Rain that gets through the lid seam of a delivery robot must reach neither the food bin nor the electronics in front of it; this part is the right half of the wall between them, one per robot, 100 a year. Heights are from the ground, x and y from the robot's centre, rear at +y. It stands on the bin's flange at 493, whose front edge is y −103 and whose well has its outside at y −98 and its opening from y −96, and ends sideways at a foam seal, 8 high, whose inner face is x 221. Above it is a 3 mm roof shell with its outside running from (x 232, 498.5) to (168, 569) and then level; the seam crosses this roof at y −93 as far as x 116, then slants to y −60 at x 134 and runs on at y −60 down the side. A rubber safety edge lines its front as far down as 504; below that the seam is open, 5.5 mm wide, to the shell's foot. Just behind the seam the lid's hinge arms, at x 52 to 76, reach down to 556. The lid's lever and its rod move through the wall within 15 mm of the middle, between 502 and 540, and the safety edge's 2 mm lead crosses at x 200, height 527.

Wall, foot and gutter bend in three directions and carry no load, so they are sintered in PA12 as one piece, 2 mm thick. A folded sheet would need joints exactly where the water runs.

The wall stands at y −103 to −101 on a foot 6 mm deep, which gives the bond on the flange some width. Its rim follows the roof 0.5 mm below the shell's inside. The gutter's bed lies 18 mm below the roof's outside and runs from the wall to 11 mm behind the seam, with a lip 4 mm high along its rear edge, which clears the hinge arms by 1 mm. It follows the shoulder downwards, so water leaves at the side, above the seal. Out to x 160 the bed is level, though, and at x 0 it only butts against the left half: through a bare joint, water that stands there seeps into the bin, and through the wall's joint to the electronics. So the whole joint is closed with neutral-cure silicone, which doesn't corrode contacts. Before the roof goes on, it is laid as a bead 5 mm wide down the wall's rear face to the bed, and across bed and lip. Below the gate, the rod and the gate's rubber flap leave no room for a bead; there the end faces are coated before the halves meet, and the joint is wiped flush.

At the middle the part has half of a gate 32 mm wide, from 501 to 549, for lever and rod. A 4 mm notch in the rim takes the lead, with room for sealant round it.

The model, in build123d:

```python
"""Right bulkhead."""

from functools import cache
from build123d import *

HALF_W, HALF_L = 232, 300
WALL = 3
FORM_PLAY = 0.5
SEAM_Z = 497
SEAM_GAP = 1.5
ROOF_Z = 572
ROOF_HALF_W = 168
SHELL_TOP_Z = ROOF_Z - WALL
LID_SEAM_Y, TONGUE_Y, TONGUE_HALF_W, TONGUE_ROOT = -60, -93, 116, 134
TUB_RIM_Z = 493
TUB_Y = (-98, 257)
TUB_FLANGE_Y = -103
LID_SEAL_INSET = 2.7
LID_SEAL_W = 8.3
LID_SEAL_T = 8
EDGE_T = 6
EDGE_LEAD_X = 200
EDGE_NOTCH_D = 4
BULKHEAD_T = 2
GUTTER_DROP = 18
GUTTER_REACH = 11
GUTTER_LIP = 4
LEVER_GATE = (32, 501)
UP = (0, 0, 1)
AFT = (0, 1, 0)
BELOW = (Align.CENTER, Align.CENTER, Align.MAX)


def at(x, y, z, way=UP):
    """A place whose z axis points out of the work: a screw's head, a hole's mouth."""
    return Plane((x, y, z), z_dir=way).location


def drill(places, d, depth):
    with Locations(*places):
        Cylinder(d / 2, depth, align=BELOW, mode=Mode.SUBTRACT)


def block(x, y, z, mode=Mode.ADD):
    with Locations((sum(x) / 2, sum(y) / 2, sum(z) / 2)):
        Box(abs(x[1] - x[0]), abs(y[1] - y[0]), abs(z[1] - z[0]), mode=mode)


def outline(corners):
    """A face through corners (x, y); a third number is that corner's radius."""
    with BuildSketch() as sketch:
        Polygon(*[c[:2] for c in corners], align=None)
        for x, y, r in (c for c in corners if len(c) > 2):
            fillet(sketch.vertices().sort_by_distance((x, y, 0))[0], r)
    face = sketch.face()
    return face if face.normal_at().Z > 0 else -face


def prism(face, z0, z1, plane=Plane.XY, mode=Mode.ADD):
    extrude(plane.offset(z0) * face, z1 - z0, dir=plane.z_dir, mode=mode)


def mirrored(half):
    """Corners of an outline from those of its right half."""
    return half + [(-c[0], *c[1:]) for c in reversed(half)]


def shifted(line, by):
    """A polyline moved to its left."""
    ways = [(Vector(b) - Vector(a)).normalized() for a, b in zip(line, line[1:])]
    lefts = [Vector(-w.Y, w.X) for w in ways]
    return [tuple(Vector(p) + (a + b) * (by / (1 + a.dot(b))))[:2] for p, a, b in zip(line, [lefts[0], *lefts], [*lefts, lefts[-1]])]


def seam_side(way, gap=SEAM_GAP):
    """All that lies in front of the lid's seam (-1) or behind it (1)."""
    gap, far = way * gap / 2, HALF_L + 20
    _, tip, root, end = shifted([(0, TONGUE_Y), (TONGUE_HALF_W, TONGUE_Y), (TONGUE_ROOT, LID_SEAM_Y), (far, LID_SEAM_Y)], gap)
    return outline(mirrored([(*tip, 18 - gap), (*root, 6 + gap), end, (far, way * far)]))


BULKHEAD_Y, GUTTER_Z = TUB_FLANGE_Y + BULKHEAD_T, SHELL_TOP_Z - GUTTER_DROP
SHOULDER_SKIN = [(HALF_W, SEAM_Z + SEAM_GAP), (ROOF_HALF_W, SHELL_TOP_Z), (0, SHELL_TOP_Z)]
SHOULDER_SLOPE = (ROOF_HALF_W - HALF_W) / (SHELL_TOP_Z - SEAM_Z - SEAM_GAP)
EDGE_LEAD_FOOT = shifted(SHOULDER_SKIN, (WALL + EDGE_T) / 2)[0]
EDGE_LEAD_Z = EDGE_LEAD_FOOT[1] + (EDGE_LEAD_X - EDGE_LEAD_FOOT[0]) / SHOULDER_SLOPE


@cache
def bulkhead():
    """Half of the wall between bin and electronics. Its gutter lies under the lid's seam and drains through the seam's open foot."""
    seal_x, seal_top = HALF_W - LID_SEAL_INSET - LID_SEAL_W, TUB_RIM_Z + LID_SEAL_T
    down_to = lambda line, z: (line[0][0] + (line[1][0] - line[0][0]) * (z - line[0][1]) / (line[1][1] - line[0][1]), z)
    roof, slope = shifted(SHOULDER_SKIN, WALL + FORM_PLAY), shifted(SHOULDER_SKIN, GUTTER_DROP)
    bed = [(HALF_W, seal_top + BULKHEAD_T), down_to(slope, seal_top + BULKHEAD_T), *slope[1:]]
    band = lambda high: outline(shifted(bed, -high) + shifted(bed, BULKHEAD_T)[::-1])
    room = outline([(0, TUB_RIM_Z), (seal_x, TUB_RIM_Z), (seal_x, seal_top), down_to(roof, seal_top), (*roof[1], 5), roof[2]])
    with BuildPart() as gutter:
        prism(band(GUTTER_LIP), 0, -BULKHEAD_Y, Plane.XZ)
        prism(seam_side(-1, -2 * GUTTER_REACH), TUB_RIM_Z, ROOF_Z, mode=Mode.INTERSECT)
    with BuildPart() as channel:
        prism(outline(bed + [(0, ROOF_Z), (HALF_W, ROOF_Z)]), 0, -BULKHEAD_Y, Plane.XZ)
        prism(seam_side(-1, 2 * (BULKHEAD_T - GUTTER_REACH)), TUB_RIM_Z, ROOF_Z, mode=Mode.INTERSECT)
    with BuildPart() as part:
        block((0, HALF_W), (TUB_FLANGE_Y, BULKHEAD_Y), (TUB_RIM_Z, ROOF_Z))
        block((0, HALF_W), (TUB_FLANGE_Y, TUB_Y[0] + 1), (TUB_RIM_Z, TUB_RIM_Z + BULKHEAD_T))
        add(gutter.part)
        add(channel.part, mode=Mode.SUBTRACT)
        prism(room, 0, HALF_L, Plane.XZ, Mode.INTERSECT)
        block((0, LEVER_GATE[0] / 2), (TUB_FLANGE_Y, BULKHEAD_Y), (LEVER_GATE[1], GUTTER_Z - BULKHEAD_T), Mode.SUBTRACT)
    return part.part


@cache
def make_right_bulkhead():
    """The safety edge's lead is bedded in silicone in a notch of its rim. Silicone also closes the joint with the left half."""
    with BuildPart() as part:
        add(bulkhead())
        drill([at(EDGE_LEAD_X, BULKHEAD_Y, EDGE_LEAD_Z, AFT)], EDGE_NOTCH_D, BULKHEAD_T)
    return part.part


result = make_right_bulkhead()
```
